- Two of these carry the panelled shell of a toy robot, one near each end.
- Datum: the middle of the flat roof panel's underside. All sizes are across the robot and down from there.
- Roof bolts at ±15 mm.
- Sloping panels lie at 45°. Their bolts meet the panels' inner faces at ±40.7 mm, 11.4 mm down.
- Upright walls have inner faces at ±50 mm and one bolt each, 58 mm down.
- All bolts are M3, with nuts 6 × 10 × 2 mm inside.
- A moving head passes underneath. Its top is 52 mm wide and 7 mm below the datum; by 58 mm down it has widened to 60 mm. Beams along the floor start 73 mm down.
- Load: 22 N down from a poke on the roof, shared by the roof bolts or all on one.
- Pupils should be able to bolt other things to it at 5 mm pitch.
- 10,000 a year.

The panels' inner faces already draw the shape: a flat crown, two 45° slopes and two upright legs. One strip with four 45° bends follows them all, and leaves the middle open for the head.

I use 5052-H32 aluminium, 7 × 2 mm. It takes an inner bend radius of 2 mm and weighs about a third of steel. The holes are on a 5 mm pitch along each flat, with none in the bends. The legs end 66.5 mm down, clear of the floor beams. A progressive die pierces the holes at two stations, then bends the knees before the crown.

At a roof bolt's hole the modulus is 3.8 × 2² / 6 = 2.5 mm³. With the feet free to spread, a shared load gives 11 × 35 / 2.5 = 150 MPa. All on one bolt it comes to about 200 MPa, a quarter over the 160 MPa at which 5052-H32 may begin to yield. The walls hold the feet and should lower that, but this case needs a test. An inward push of 2 N at each foot would be enough: it takes off 2 × 57 / 2.5 = 46 MPa.

The part in CadQuery (millimetres):

```python
"""Arch, drawn upside down: the origin is the middle of the crown's outer face, y runs across the robot and z down."""

import math
import cadquery as cq

GRID = 5  # hole pitch of panels, webs and arches
HOLE = 3.2  # clears M3, ISO 273 fine
PANEL_T = 2
BEAM = 10  # H section, square overall
WEB = 2.2
SLOT_PITCH = 10
LEG_L = 40
STRIP_T = 1.5
STRIP_CORNER = 1
FLOOR_W = 100
SIDE_W = 30
TOE_IN = 3  # degrees
HIP_DROP = 9.1
SIN_TOE, COS_TOE = math.sin(math.radians(TOE_IN)), math.cos(math.radians(TOE_IN))
HIP_Z = (LEG_L - SLOT_PITCH / 2) * COS_TOE + (BEAM - WEB) / 2 * SIN_TOE
RAIL_Z = HIP_Z + HIP_DROP * COS_TOE + STRIP_T * SIN_TOE + WEB / 2
FLOOR_TOP = RAIL_Z + BEAM / 2 + PANEL_T
SILL_GAP = 2.5  # room for bolt heads and brackets under the beams along the floor
WALL_X, WALL_Z = FLOOR_W / 2, FLOOR_TOP + SILL_GAP
ROOF_Z = WALL_Z + 83  # underside
ARCH_T, ARCH_W, ARCH_R, ARCH_END = 2, 7, 2, 3.5
ARCH_TOP = 29.3  # half the crown
SLOPE = 45  # degrees
ARCH_KNEE = WALL_X - ARCH_TOP  # below the crown
ARCH_BOLT = ROOF_Z - (WALL_Z + SIDE_W - GRID)  # the wall's bolt, below the crown
ARCH_H = ARCH_BOLT + GRID + ARCH_END
SLOPE_SET = 1.1  # the slope panel begins so far down from the crown's corner
SLOPE_BOLT = 3 * GRID


def bent_block(crown, knee, foot, radius):
    """The full block under an arch's face, with its four bends rounded."""
    points = [(-y, z) for y, z in (foot, knee, crown)] + [crown, knee, foot]
    return (
        cq.Workplane("YZ", origin=(-ARCH_W / 2, 0, 0))
        .polyline(points)
        .close()
        .extrude(ARCH_W)
        .edges("|X and (not >Z)")
        .fillet(radius)
    )


ARCH_CROWN_HOLES = [k * GRID for k in range(-4, 5)]
ARCH_SLANT_HOLES = [SLOPE_SET + SLOPE_BOLT + k * GRID for k in range(-2, 2)]  # none in the bends
ARCH_LEG_HOLES = [ARCH_BOLT - ARCH_KNEE - k * GRID for k in range(-1, 7)]

crown, knee, foot = (ARCH_TOP, 0), (WALL_X, ARCH_KNEE), (WALL_X, ARCH_H)
mitre = ARCH_T * math.tan(math.radians(SLOPE / 2))
outer = bent_block(crown, knee, foot, ARCH_R + ARCH_T)
inner = bent_block(
    (ARCH_TOP - mitre, ARCH_T),
    (WALL_X - ARCH_T, ARCH_KNEE + mitre),
    (WALL_X - ARCH_T, ARCH_H),
    ARCH_R,
)
arch = outer.cut(inner).faces(">Z").edges("|Y").fillet(STRIP_CORNER)

crown_holes = (
    cq.Workplane("XY")
    .pushPoints([(0, y) for y in ARCH_CROWN_HOLES])
    .circle(HOLE / 2)
    .extrude(1.5 * ARCH_T, both=True)
)
slope_plane = cq.Plane(
    origin=(0, *crown),
    xDir=(1, 0, 0),
    normal=(0, -math.sin(math.radians(SLOPE)), math.cos(math.radians(SLOPE))),
)
slant_holes = (
    cq.Workplane(slope_plane)
    .pushPoints([(0, run) for run in ARCH_SLANT_HOLES])
    .circle(HOLE / 2)
    .extrude(1.5 * ARCH_T, both=True)
)
# through both legs
leg_holes = (
    cq.Workplane("XZ")
    .pushPoints([(0, ARCH_KNEE + run) for run in ARCH_LEG_HOLES])
    .circle(HOLE / 2)
    .extrude(WALL_X + ARCH_T, both=True)
)

result = arch.cut(crown_holes).cut(slant_holes).cut(slant_holes.mirror("XZ")).cut(leg_holes)
```
